- One of two arms that carry a standing platform out from a sprayer's frame; 800 a year.
- Datum: root end, top surface, front face.
- Length: 642 mm between two welded end plates. The root plate has M12 bolts 30 mm behind the front face, 25 and 115 mm below the top; their heads are on the arm's side.
- Platform: rests on top from 282 to 580 mm out. M10 bolts from below at 301 and 561 mm, 30 mm behind the front face. Allow 7 mm each way along the arm.
- Loads: a 1,200 N man. The platform and its step overhang the rear arm, so he puts 1,740 N on it, 580 mm out, from the platform's rear outer corner, and 2,100 N, 431 mm out, from the middle of the step. Also 320 Nm at the tip from a push on the handrail.
- Mud, rain and fertiliser.

Bolts have to be reached from the side and from below, so a closed tube is out. I fold a channel that opens to the rear.

The man bends the rear arm's root with 1,740 N × 0.58 m = 1,010 Nm from the platform's corner, and with 2,100 N × 0.431 m = 905 Nm from the step. If he pushes the handrail outwards as he stands at the corner, its 320 Nm comes on top: 1,330 Nm in all. At 206 mm overall depth, a 3 mm web alone stands at 63 MPa under that. Both arms are made alike. The moment falls outwards, so the depth can taper to 78 mm. There the handrail governs: 320 Nm on the web's 3,040 mm³ is 105 MPa, before the flanges help. S355 leaves a good margin for the weld.

The top flange is 54 mm wide, to seat the platform and take its bolts. The lower one is only 25 mm, which leaves the channel open for spanners. Two slots, 25 by 11 mm, let the platform shift to meet its holes.

It is laser cut and folded with 6 mm inside radii, as S355 of this thickness needs.

CAD program (FreeCAD, mm):

```python
"""Arm."""

import math

import FreeCAD as App
import Part
from FreeCAD import Vector

X, Y, Z = Vector(1, 0, 0), Vector(0, 1, 0), Vector(0, 0, 1)
THIN = 3
PLATE = 5
THICK = 6
S355_R = {2.5: 4, THIN: 6, PLATE: 9.5}  # inside radius of a cold bend in S355, by thickness
HOLE = {6: 6.6, 8: 9, 10: 11, 12: 13.5}
POST = 76.2
POST_X = 447.5
FRAME_X = POST_X + POST / 2
ARM_TOP = 795
ARM_END = 1139
ARM_DEPTHS = (197, 69)
ARM_HOLE_Y = 30
ARM_X = FRAME_X + PLATE + THICK
ARM_FLANGES = (45, 16)
DECK = Vector(928, 409, ARM_TOP)
DECK_BOLT_X = 130


def flange(middle, along, width, t, flat, r):
    """A bend and its flange, from the middle of a plate's edge; the plate's thickness is along Y."""
    outer, c = r + t, math.sqrt(0.5)
    along = Vector(along).normalize()
    out = along.cross(Y)
    start = middle - along * (width / 2)

    def at(u, v):
        return start + Y * u + out * v

    profile = Part.Wire([
        Part.Arc(at(0, 0), at(outer - outer * c, outer * c), at(outer, outer)).toShape(),
        Part.LineSegment(at(outer, outer), at(outer + flat, outer)).toShape(),
        Part.LineSegment(at(outer + flat, outer), at(outer + flat, r)).toShape(),
        Part.LineSegment(at(outer + flat, r), at(outer, r)).toShape(),
        Part.Arc(at(outer, r), at(outer - r * c, r * c), at(t, 0)).toShape(),
        Part.LineSegment(at(t, 0), at(0, 0)).toShape(),
    ])
    return Part.Face(profile).extrude(along * width)


def slot(x, y, length, d, depth):
    """A slot along X, centred on x, y and reaching depth to each side of z = 0."""
    h, r = (length - d) / 2, d / 2
    a, b = Vector(x - h, y - r, -depth), Vector(x + h, y - r, -depth)
    c, e = Vector(x + h, y + r, -depth), Vector(x - h, y + r, -depth)
    outline = Part.Wire([
        Part.LineSegment(a, b).toShape(),
        Part.Arc(b, Vector(x + h + r, y, -depth), c).toShape(),
        Part.LineSegment(c, e).toShape(),
        Part.Arc(e, Vector(x - h - r, y, -depth), a).toShape(),
    ])
    return Part.Face(outline).extrude(Z * (2 * depth))


length, (root, tip), r = ARM_END - ARM_X, ARM_DEPTHS, S355_R[THIN]
slope, top = Vector(length, 0, root - tip), -r - THIN

corners = [(0, top), (0, -root), (length, -tip), (length, top), (0, top)]
web = Part.Face(Part.makePolygon([Vector(x, 0, z) for x, z in corners])).extrude(Y * THIN)
top_flange = flange(Vector(length / 2, 0, top), X, length, THIN, ARM_FLANGES[0], r)
bottom_flange = flange(
    (slope - Vector(slope).normalize()) * 0.5 - Z * root, slope * -1, slope.Length - THIN, THIN, ARM_FLANGES[1], r
)
slots = [slot(DECK.x - ARM_X + x, ARM_HOLE_Y, 25, HOLE[10], THICK) for x in (DECK_BOLT_X, -DECK_BOLT_X)]

result = web.multiFuse([top_flange, bottom_flange]).cut(slots).removeSplitter()
Part.show(result)
```
